A reducer turns a robot's forearm through this part, which sits inside the forearm's steel drum of 225 mm bore. The reducer's output face is the datum. It is 180 mm across, with a pilot of 100 mm diameter and 5 mm height, twelve M14 screws on a 134 mm circle from 15°, and a 10 mm dowel at 67 mm radius and 0°. The screws come from the far side, which a shaft's flange later covers. Peak torque is 6,000 N m, and the robot's swing can add a tilting moment of up to 4,900 N m. Grease fills the output's central bore of 44 mm and must be drained through the drum's wall, at -120° and 14 mm behind the datum. An O-ring in the output's face, of 110 mm mean diameter and 3 mm cord, seals on this part and keeps the grease from the screws. 120 a year.

Welding the disc into the drum will pull it out of true, so it starts as a 25 mm S355 blank, laser cut to 224.8 mm, and gets its fits afterwards in the same forearm. The land for the output is faced to 22 mm over 184 mm diameter. The rim outside it keeps its full thickness for the weld. The pilot's recess is 6 mm deep for a 5 mm pilot, so the land alone carries the output.

At 6,000 N m each of the twelve screws has 7.5 kN to hold by friction, through 15.5 mm holes.

The middle cannot have a drain plug, since it is covered later. A 9 mm hole goes down from the recess, 20 mm off the axis, and meets another that runs out to the rim at -120°. That is midway between two screws, with 5 mm of steel to each.

The model, in build123d:

```python
"""Forearm disc. The stub shaft covers its middle, so the grease drains outward to a plug in the drum.
z = 0 is the far side; the datum, the reducer's output face, lies at z = 22. Angles run anticlockwise as seen from the reducer."""

from math import cos, radians, sin
from types import SimpleNamespace as Sizes
from build123d import *

def polar(radius, angle, centre=(0, 0)):
    return centre[0] + radius * cos(radians(angle)), centre[1] + radius * sin(radians(angle))


def ring(count, circle, start=0, centre=(0, 0)):
    """Evenly spaced places on a bolt circle."""
    return [polar(circle / 2, start + 360 * k / count, centre) for k in range(count)]


LEAD = 1                                       # lead-in chamfer
WELD_GAP = 0.08                                # between a cut edge and a round wall; the welder dresses and bridges up to 1 mm, drawn nearly shut
CLEAR = {3: 3.4, 4: 4.5, 5: 5.5, 6: 6.6, 8: 9, 10: 11, 12: 13.5, 14: 15.5}
DRILL_POINT = 0.3                              # in diameters
ELBOW_DRAIN = Sizes(d=9, r=20, z=8, angle=120)
BLANK = 25                                     # plate that seat rings and discs are faced from
DISC = 22                                      # seat rings and output discs
LAND = 4                                       # a seat is faced so much wider than what lies on it, and its rim is left for the weld
SHOULDER_RV = Sizes(od=330, spigot=284, top=-0.1, flange=(-DISC, -82), nose_d=284, nose=-108, face=-123, race=258, journal=218, width=16, hold=-19, pins=(-42, -80), pin=10, spur=(-6, -17), bore=44,
                    crank_r=68, crank=30, sun=30, pilot=100, pilot_h=5, seal=(271, 3), face_ring=(110, 3), case_bolts=ring(16, 304, 11.25), case_bolt=10, out_bolts=ring(16, 186, 11.25), out_bolt=14,
                    case_dowel=(polar(152, 45), 8, 60, -37), out_dowel=((93, 0), 10, 24, -135),
                    ratio=201, kg=(22, 18.8, 1.8, 4.4, 1.1, 0.84), name="cycloidal reducer 330 mm 201:1, 4900 N m at 15 rpm, 6400 at 6 rpm")
ELBOW_RV = Sizes(od=280, spigot=236, top=-0.1, flange=(-DISC, -80), nose_d=222, nose=-94, face=-110, race=206, journal=172, width=14, hold=-19, pins=(-38, -70), pin=8, spur=(-6, -17), bore=44,
                 crank_r=54, crank=26, sun=30, pilot=100, pilot_h=5, seal=(221, 3), face_ring=SHOULDER_RV.face_ring, case_bolts=ring(16, 256, 11.25), case_bolt=10, out_bolts=ring(12, 134, 15), out_bolt=14,
                 case_dowel=((128, 0), 8, 60, -37), out_dowel=((67, 0), 10, 24, -122),
                 ratio=161, kg=(16.2, 10.3, 1.1, 2.1, 0.65, 0.84), name="cycloidal reducer 280 mm 161:1 3000 N m")
FORE_DRUM = Sizes(od=245, wall=10, near=-80, far=80)


def section(*steps):
    """Half section of a round piece about Z, from (diameter, z) corners."""
    with BuildSketch(Plane.XZ) as sketch:
        Polygon(*[(d / 2, z) for d, z in steps], align=None)
    return sketch.sketch


def drill(places, d, z=0, depth=None, up=False):
    """Holes that enter at height z, downward unless up; through if no depth is given."""
    with Locations(*[Pos(x, y, z) * Rot(180 * up, 0, 0) for x, y in places]):
        Hole(d / 2, depth)


def pocket(places, d, z0, z1):
    with Locations(*[(x, y, (z0 + z1) / 2) for x, y in places]):
        Cylinder(d / 2, abs(z1 - z0), mode=Mode.SUBTRACT)


def dowel_hole(dowel, z0=None, z1=None):
    """Reamed; through if no heights are given."""
    place, d, *_ = dowel
    if z0 is None:
        drill([place], d)
    else:
        pocket([place], d, z0, z1)


def radial(radius, angle, z):
    """On a round wall, its Z pointing outward."""
    return Rot(0, 0, angle) * Pos(radius, 0, z) * Rot(0, 90, 0)


def mouth(d, z, way=-1):
    """Two corners of a section: the lead-in of a bore that enters at z."""
    return [(d + 2 * LEAD, z), (d, z + way * LEAD)]


def inside(drum):
    """Outside diameter of a disc that is welded into this drum."""
    return drum.od - 2 * drum.wall - 2 * WELD_GAP


def carrier_land(rv):
    return rv.journal + 8 + LAND


def recess_floor(rv):
    return DISC - rv.pilot_h - 1


def output_disc(housing, rv):
    """The carrier lies on top, on a land inside the welded rim."""
    od, land = inside(housing), carrier_land(rv)
    with BuildPart() as piece:
        revolve(section((0, 0), (od, 0), (od, BLANK), (land, BLANK), (land, DISC), *mouth(rv.pilot, DISC), (rv.pilot, recess_floor(rv)), (0, recess_floor(rv))), Axis.Z)
        drill(rv.out_bolts, CLEAR[rv.out_bolt])
        dowel_hole(rv.out_dowel)
    return piece.part


d, rim = ELBOW_DRAIN, inside(FORE_DRUM) / 2
with BuildPart() as piece:
    add(output_disc(FORE_DRUM, ELBOW_RV))
    with Locations(radial(d.r, -d.angle, d.z), (*polar(d.r, -d.angle), d.z)):
        Cylinder(d.d / 2, rim, align=(Align.CENTER, Align.CENTER, Align.MIN), mode=Mode.SUBTRACT)
        Cone(0, d.d / 2, DRILL_POINT * d.d, align=(Align.CENTER, Align.CENTER, Align.MAX), mode=Mode.SUBTRACT)

result = piece.part
```
